On a push-pull fibre-optic plug, this sleeve locks the port's latch arms, and fingers pull it back to free them. Millimetres; x runs back from the plug's tip.
- Envelope 12.4×7.7; 200,000 a year.
- Housing: nose 9.54×4.94 to x 10.4, key 2.45 wide reaching 3.17 above the axis, then a round-sided body 10.25×5.7, widening 0.5° a side to a flange at x 22.4.
- It goes on from the front, one way up, past two barbs whose rear faces at x 10.4 then hold it: 4.8 wide above, 2.7 below, 3.2 off the axis.
- Arms: hooked at x 8, held 10.9 apart in 2.9 high side openings, pressing outward with up to 30 N each.
- Return springs: two, 1.4 diameter, y ±4.9, x 11–19.7, in 1.55 wide channels.
- Travel 2 to 3; tug 40 N.
- Twelve fibres lie in a row across the plug, position 1 at +y and position 12 at −y.
- −20 to 70 °C, 80% humidity, flame-retardant.

A closed ring that must spring 0.25 a side over barbs needs a tough resin, so it is moulded in unfilled PA6 V0. Damp softens this grade, and the mouth's hold on the arms is still to be tested.

The sleeve runs from x 7.2, ahead of the hooks, to 19.7, which leaves 2.7 of travel to the flange. At 12.3×7.6 it keeps 0.1 inside the envelope.

Notches 5.0 wide above and 2.9 below end on the barbs, so it clicks on one way up only. A groove lets the key through and leaves 0.43 of wall above it. The mouth is 10.9 wide, with a lead-in of 0.3 by 0.6 that presses the arms home.

Lugs at x 10.4 to 11 push the springs, and a pip keeps each spring's end square. The lugs' sharp roots are the most strained spot when it snaps on. Three ribs and a rim give the fingers hold.

The dimple in the side lies beside position 1, at y +6.15, as the dot on such plugs marks that position. Beside position 12, at y −6.15, it would have the fibres counted from the wrong end.

The model, in FreeCAD:

```python
"""Sleeve. Its flats spring over the housing's barbs. These differ in width, so that it clicks on one way up only."""

import math

import FreeCAD as App
import Part
from FreeCAD import Vector

DRAFT = 0.5  # on cores
PLAY, SNUG = 0.1, 0.05  # a side: between mouldings that slide, and between those that locate each other
CORNER_R = 0.25  # in inside corners
NOSE_W = 9.54
NOSE_H = 4.94
NOSE_L = 10.4
KEY_W = 2.45
KEY_H = 0.7
GROOVE_H = 2.9
BODY_W, BODY_H = 10.25, 5.7  # at its front end
STOP_WS = {1: 4.8, -1: 2.7}
STOP_H = 0.35
CHANNEL_H = 1.55
KEY_TOP, STOP_TOP = NOSE_H / 2 + KEY_H, BODY_H / 2 + STOP_H
SLEEVE_W, SLEEVE_H, SLEEVE_X, SLEEVE_L = 12.3, 7.6, 7.2, 12.5
SIDE_R, SLEEVE_EDGE, BAND_L, RIM_L = 10, 0.1, 3.6, 1  # the rim keeps within the 12.4 x 7.7 envelope too
WAIST_D, WAIST_H = 12.4, 7.3
RIBS, RIB_D, RIB_R, RIB_PITCH = 3, 12.8, 1.5, 2
DOT_D, DOT_DEPTH, DOT_X = 1.2, 0.15, 1.8
MOUTH_W, MOUTH_LEAD, MOUTH_LEAD_L = 10.9, 0.3, 0.6
BORE_LEAD, LUG_END, PIP_D, PIP_L, PIP_TAPER = 0.15, 11, 0.85, 1, 8
SLEEVE_END = SLEEVE_X + SLEEVE_L
SLEEVE_SPRING_Y = 4.9

X_AXIS = Vector(1, 0, 0)


def barrel(x, w, h, side_r=None):
    """Two round sides w apart, between two flats h apart."""
    side_r = side_r or w / 2
    y = math.sqrt(side_r**2 - (h / 2) ** 2) - side_r + w / 2
    a, b = Vector(x, -y, -h / 2), Vector(x, y, -h / 2)
    c, d = Vector(x, y, h / 2), Vector(x, -y, h / 2)
    return Part.Wire([
        Part.LineSegment(a, b).toShape(),
        Part.Arc(b, Vector(x, w / 2, 0), c).toShape(),
        Part.LineSegment(c, d).toShape(),
        Part.Arc(d, Vector(x, -w / 2, 0), a).toShape(),
    ])


def polygon(points):
    """A face through the points, closed."""
    return Part.Face(Part.makePolygon(points + points[:1]))


def keyway(x, length, w, z, r):
    """A bar along x, from the axis out to z, with its long edges rounded."""
    bar = Part.makeBox(length, w, abs(z), Vector(x, -w / 2, min(z, 0)))
    return bar.makeFillet(r, [e for e in bar.Edges if e.BoundBox.XLength > 0.01])


waist_x, rim_x, lug_y = SLEEVE_X + BAND_L, SLEEVE_END - RIM_L, NOSE_W / 2 + SNUG

sleeve = Part.Face(barrel(SLEEVE_X, SLEEVE_W, SLEEVE_H, SIDE_R)).extrude(X_AXIS * SLEEVE_L)
end_edges = [e for e in sleeve.Edges if e.BoundBox.XLength < 0.01]
sleeve = sleeve.makeChamfer(SLEEVE_EDGE, end_edges)

# the waist is turned off the four corners, and leaves finger ribs and a rim
waist = polygon([
    Vector(waist_x + CORNER_R, WAIST_D / 2, 0),
    Vector(rim_x, WAIST_D / 2, 0),
    Vector(rim_x, SIDE_R, 0),
    Vector(waist_x, SIDE_R, 0),
    Vector(waist_x, RIB_D / 2, 0),
])
for i in range(RIBS):
    rib_x = (waist_x + rim_x) / 2 + (i - (RIBS - 1) / 2) * RIB_PITCH
    rib = Part.Circle(Vector(rib_x, RIB_D / 2 - RIB_R, 0), Vector(0, 0, 1), RIB_R)
    waist = waist.cut(Part.Face(Part.Wire(rib.toShape())))
sleeve = sleeve.cut(waist.Faces[0].revolve(Vector(0, 0, 0), X_AXIS, 360))

# and sunk into the flats
flat = polygon([
    Vector(waist_x + CORNER_R, -SLEEVE_W / 2, WAIST_H / 2),
    Vector(rim_x, -SLEEVE_W / 2, WAIST_H / 2),
    Vector(rim_x, -SLEEVE_W / 2, SLEEVE_H / 2),
    Vector(waist_x, -SLEEVE_W / 2, SLEEVE_H / 2),
]).extrude(Vector(0, SLEEVE_W, 0))
sleeve = sleeve.cut(flat).cut(flat.mirror(Vector(0, 0, 0), Vector(0, 0, 1)))

for end in (SLEEVE_X, SLEEVE_END):  # the bore opens toward both ends
    w, h = BODY_W + 2 * PLAY, BODY_H + 2 * PLAY
    spread = 2 * abs(end - NOSE_L) * math.tan(math.radians(DRAFT))
    bore = Part.makeLoft([barrel(NOSE_L, w, h), barrel(end, w + spread, h + spread)], True)
    sleeve = sleeve.cut(bore)
end_face = max(sleeve.Faces, key=lambda face: face.CenterOfMass.x)
bore_edges = min(end_face.Wires, key=lambda wire: wire.Length).Edges
sleeve = sleeve.makeChamfer(BORE_LEAD, bore_edges)

# the mouth covers the port's latch arms, and its lead-in presses them home
mouth = [
    (NOSE_L, MOUTH_W / 2),
    (SLEEVE_X + MOUTH_LEAD_L, MOUTH_W / 2),
    (SLEEVE_X, MOUTH_W / 2 + MOUTH_LEAD),
]
mouth += [(x, -y) for x, y in reversed(mouth)]
mouth_h = GROOVE_H + 2 * PLAY
sleeve = sleeve.cut(
    polygon([Vector(x, y, -mouth_h / 2) for x, y in mouth]).extrude(Vector(0, 0, mouth_h))
)

for up, width in STOP_WS.items():  # the notches end on the housing's barbs
    sleeve = sleeve.cut(
        keyway(SLEEVE_X, NOSE_L - SLEEVE_X, width + 2 * PLAY, up * (STOP_TOP + PLAY), PLAY)
    )

# way through for the key
sleeve = sleeve.cut(
    keyway(NOSE_L, SLEEVE_END - NOSE_L, KEY_W + 2 * CORNER_R, KEY_TOP + SNUG, CORNER_R)
)

# grooves over the springs
for y in (-SLEEVE_SPRING_Y, SLEEVE_SPRING_Y):
    sleeve = sleeve.cut(
        Part.makeCylinder(CHANNEL_H / 2, SLEEVE_END - LUG_END, Vector(LUG_END, y, 0), X_AXIS)
    )

# lugs that the springs push
lug_h = CHANNEL_H - 2 * PLAY
sleeve = sleeve.fuse(
    Part.makeBox(LUG_END - NOSE_L, MOUTH_W, lug_h, Vector(NOSE_L, -MOUTH_W / 2, -lug_h / 2))
)

# a pip in each spring keeps its end square on the lug
pip_r = PIP_D / 2
pip_end_r = pip_r - PIP_L * math.tan(math.radians(PIP_TAPER))
for side in (-1, 1):
    y = side * SLEEVE_SPRING_Y
    pip = polygon([
        Vector(LUG_END, y, 0),
        Vector(LUG_END, y - side * pip_r, 0),
        Vector(LUG_END + PIP_L, y - side * pip_end_r, 0),
        Vector(LUG_END + PIP_L, y, 0),
    ]).revolve(Vector(LUG_END, y, 0), X_AXIS, 360)
    sleeve = sleeve.fuse(pip)

# lugs and pips pass over the catch ridges
sleeve = sleeve.cut(
    Part.makeBox(
        LUG_END + PIP_L - NOSE_L, 2 * lug_y, CHANNEL_H, Vector(NOSE_L, -lug_y, -CHANNEL_H / 2)
    )
)

# dimple, beside position 1
sleeve = sleeve.cut(
    Part.makeCylinder(
        DOT_D / 2,
        2 * DOT_DEPTH,
        Vector(SLEEVE_X + DOT_X, SLEEVE_W / 2 - DOT_DEPTH, 0),
        Vector(0, 1, 0),
    )
)

result = sleeve.removeSplitter()
Part.show(result)
```
